- Half of a toy robot's forearm, which holds a lamp that shines down through a faceted dome. A back half closes it on a plane through the forearm's axis.
- One shape should serve both arms: 400,000 a year.
- Distances run down the axis from where the upper arm's tube ends.
- Upper arm: a square, 11.2 across corners, from 0 to 3, between a 13.6 mm collar above 0 and a 13 mm collar that starts at 2.25. It may not turn.
- Lamp board: 23.5 mm round with flats 21.6 apart, 1.6 thick, from 28.6 to 30.2. Its flats lie parallel to the seam and must stay so.
- Dome: a flange 42.5 mm across and 1.4 thick, from 34.6 to 36. Below it the dome is 40.2 mm across.
- Two 0.9 mm wires run from the board up into the arm.
- Back half: at 18.5 its screw sleeve, 7.2 mm across with a 4.8 mm bore, reaches 4 mm past the seam, over the tip of this half's boss. The sleeve's floor is 1.5 thick and ends 3 mm past the seam. The screw is a 2.3 x 8 tapping screw.
- A child may twist the arm with 0.34 N m.
- Lamp, dome and wires are laid in by hand before the arm is closed from behind.

The forearm is a clamshell: three things are laid in one half, and closing the other holds them all without glue or clips.

- **Dome and lamp board** each sit in a groove, 0.15 mm clear at the rim. A rib lies on the board's flat, so it cannot turn and strain the wires.
- **Elbow:** the top wall lies between the upper arm's collars and has half of a square hole, with two corners in the seam. A twist of 0.34 N m puts 340/(4 × 4) = 21 N on each corner.

Outside, it is a cone that widens to a cuff 45.2 mm across, enough to cover the dome's flange. The wall of the cone is about 1.6 mm, and 1 mm behind the recessed fields, which are 0.6 mm deep. It is injection moulded in ABS and draws straight off the seam.

One boss takes a single screw from behind, so the front shows none. The half is symmetrical left to right, so one mould shape serves both arms.

CAD program (build123d, mm):

```python
"""Forearm front. Y runs up the axis from where the upper arm's tube ends, so the brief's distances are negative here.
Z runs forward from the seam."""

import math
from build123d import *

FRONT, BACK = 1, -1
DRAFT = 1
SCREW_D = 2.3
PILOT_D = 1.8
BOSS_D = 4.6
WELL_D, TUBE_D, SEAT = 4.8, 7.2, 1.5  # the well for a screw's head, the sleeve round it, and its floor
BOARD = 1.6
KEY_CORNERS = 11.2  # the upper arm's square, across its corners
FOREARM = ((9.2, -0.4), (10.2, -1), (10.2, -2.3), (9.3, -3.1), (9.3, -3.7),  # radius, height: the collar
           (11, -4.9), (16, -26), (12.9, -30), (12.9, -30.6),  # the cone
           (22.1, -32.7), (22.6, -33.3), (22.6, -37.5), (22.2, -37.8), (19, -37.9))  # the cuff
FOREARM_ROOM = ((7.7, -2.1), (7.8, -4.3), (9.5, -5.4), (14.3, -25.6), (13.2, -27),
                (10.6, -27.3), (10.6, -28.45), (11.9, -28.52), (11.9, -30.28), (10.6, -30.35), (10.6, -31.6),  # the lamp board's groove
                (12.5, -32.2), (20, -33.9), (20.1, -34.45), (21.4, -34.52), (21.4, -36.08), (20.4, -36.15), (20.4, -39))  # the dome's
KEYHOLE = ((0, -28, 0), (5.9, -28, 0), (4, -17, 0.8), (1.1, -14, 0.8), (1.1, -7.5, 0.5), (0, -7.5, 0))  # one half
SIDE_FIELD = ((12.5, -28, 0), (20, -28, 0), (20, -9.5, 0), (8.6, -9.5, 1))
RELIEF, BUTTON_Y, BUTTON_D = 0.6, -20.5, 6
FOREARM_SCREW_Y, FOREARM_JOINT = -18.5, 3
LAMP_BOARD_FLATS = 21.6
LAMP_BOARD_Y = -28.6


def polar(r, angle):
    return Vector(r * math.cos(math.radians(angle)), r * math.sin(math.radians(angle)))


CUT = Mode.SUBTRACT


def both(half):
    """A whole outline from its right half, which starts and ends on the middle line."""
    return half + tuple((-x, y, r) for x, y, r in half[-2:0:-1])


def pair(corners):
    """An outline and its mirror image."""
    return corners, tuple((-x, y, r) for x, y, r in corners[::-1])


def oblong(x0, x1, y0, y1, r=0):
    return (x0, y0, r), (x1, y0, r), (x1, y1, r), (x0, y1, r)


def outline(corners, grow=0, z=0):
    """The closed wire through corners that run anticlockwise, moved outward by grow."""
    points, arcs, edges = [Vector(x, y, z) for x, y, _ in corners], [], []
    for k, (*_, r) in enumerate(corners):
        come, go = (points[k] - points[k - 1]).normalized(), (points[(k + 1) % len(points)] - points[k]).normalized()
        turn = math.atan2(come.cross(go).Z, come.dot(go))
        outward = Vector(come.Y + go.Y, -come.X - go.X).normalized()
        corner = points[k] + outward * (grow / math.cos(turn / 2))
        r = r and max(r + grow * math.copysign(1, turn), 0.2)
        back = r * abs(math.tan(turn / 2))
        arcs.append((corner - come * back, corner - outward * math.copysign(r / math.cos(turn / 2) - r, turn), corner + go * back))
    for (start, middle, end), following in zip(arcs, arcs[1:] + arcs[:1]):
        edges += [Edge.make_three_point_arc(start, middle, end)] if start != end else []
        edges.append(Edge.make_line(end, following[0]))
    return Wire(edges)


def prism(corners, z0, z1, draft=DRAFT, grow=0):
    """An outline drawn from z0 to z1. It narrows on the way by the draft, or widens if that is negative."""
    if not draft:
        return Solid.extrude(Face(outline(corners, grow, z0)), (0, 0, z1 - z0))
    return Solid.make_loft([outline(corners, grow, z0), outline(corners, grow - abs(z1 - z0) * math.tan(math.radians(draft)), z1)], ruled=True)


def block(x0, x1, y0, y1, z0, z1):
    return prism(oblong(x0, x1, y0, y1), z0, z1, 0)


def post(x, y, d, z0, z1, draft=0):
    """A round boss or hole of diameter d at z0, which widens toward z1 by the draft."""
    foot, length = Plane((x, y, z0), x_dir=(0.6, 0.8, 0), z_dir=(0, 0, z1 - z0)), abs(z1 - z0)
    if not draft:
        return Solid.make_cylinder(d / 2, length, foot)
    return Solid.make_cone(d / 2, d / 2 + length * math.tan(math.radians(draft)), length, foot)


def bore(x, y, d, z0, z1, lead=0.3, draft=0):
    """A hole from z0 to z1, with a lead-in at z0."""
    way, end = math.copysign(1, z1 - z0), d / 2 - abs(z1 - z0) * math.tan(math.radians(draft))
    return turned(((0, z0), (d / 2 + lead, z0), (d / 2, z0 + way * lead), (end, z1), (0, z1))).moved(Pos(x, y))


def turned(profile):
    """A body of revolution about Z, from points (radius, height)."""
    return Solid.revolve(Face(Wire.make_polygon([(r * 0.8, r * 0.6, h) for r, h in profile])), 360, Axis.Z)


def spun(profile, side=FRONT):
    """A body of revolution about Y, from points (radius, height); its ends close on the axis."""
    points = ((0, profile[0][1]), *profile, (0, profile[-1][1]))
    return Solid.revolve(Face(Wire.make_polygon([(0, h, -side * r) for r, h in points])), 360, Axis.Y)


def keyed(across, sides, y0, y1):
    """A square or hexagon along Y with two corners in the parting."""
    corners = [polar(across / 2, 360 * k / sides) for k in range(sides)]
    return Solid.extrude(Face(Wire.make_polygon([(p.X, y0, p.Y) for p in corners])), (0, y1 - y0, 0))


def boss(x, y, joint, side, d=BOSS_D):
    """A screw boss from where the shells meet to the wall on that side."""
    return post(x, y, d, joint, side * 36, 0.6)


def pilot(x, y, joint, side, d=PILOT_D, deep=20):
    """The hole that a screw forms its thread in; it has its size halfway down the thread."""
    return bore(x, y, d + 0.06, joint, joint + side * deep, draft=0.6)


def tube(x, y, joint, side):
    """The sleeve round a screw's well. It reaches over the tip of the boss, and so locates the two shells."""
    return post(x, y, TUBE_D, joint - side, side * 36, 0.6)


def well(x, y, joint, side):
    """The room for driver, screw head, shank and the tip of the boss."""
    tip, shank, head = BOSS_D / 2 + 0.1, SCREW_D / 2 + 0.1, WELL_D / 2
    profile = ((0, -1.01), (tip + 0.3, -1.01), (tip, -0.7), (tip, 0), (shank, 0), (shank, SEAT), (head, SEAT), (head + 0.48, SEAT + 40),
               (0, SEAT + 40))
    return turned([(r, joint + side * h) for r, h in profile]).moved(Pos(x, y))


def half_shell(form, room, side, ribs, holes=()):
    """A form hollowed to its room and cut off at the parting. Ribs and bosses stand in the room; some reach past the parting."""
    beyond = block(-99, 99, -99, 250, 0, -side * 40)
    with BuildPart() as fittings:
        add(ribs)
        if holes:
            add(holes, mode=CUT)
    with BuildPart() as shell:
        add(form)
        add(beyond, mode=CUT)
        add(room - fittings.part, mode=CUT)
        if reaching := fittings.part & beyond:
            add(reaching)
    return shell.part


def forearm_room(side):
    return spun(((3, FOREARM_ROOM[0][1] + 0.25), *FOREARM_ROOM), side)


def forearm_opening():
    return keyed(KEY_CORNERS + 0.15, 4, -3, 1)


side = FRONT

top, edge = ((r - RELIEF, y) for r, y in FOREARM[5:7])
floor = spun((top, edge, (edge[0], edge[1] - 3)), side)
fields = [prism(field, -side, side * 20, -DRAFT) for field in pair(SIDE_FIELD)]
if side == FRONT:
    fields.append(prism(both(KEYHOLE), 8, 20, 0) - post(0, BUTTON_Y, BUTTON_D, 7, 21))
form = spun(((3, FOREARM[0][1] + 0.3), *FOREARM), side) - (Compound(fields) - floor)
at = (0, FOREARM_SCREW_Y, FOREARM_JOINT, side)
key = block(-6, 6, LAMP_BOARD_Y - BOARD - 0.4, LAMP_BOARD_Y + 0.4, side * (LAMP_BOARD_FLATS / 2 + 0.1), side * 13)  # on the lamp board's flat
with BuildPart() as half:
    add(half_shell(form, forearm_room(side), side, [key, boss(*at) if side == FRONT else tube(*at)], [pilot(*at)] if side == FRONT else []))
    add([forearm_opening(), *([well(*at)] if side == BACK else [])], mode=CUT)

result = half.part
```
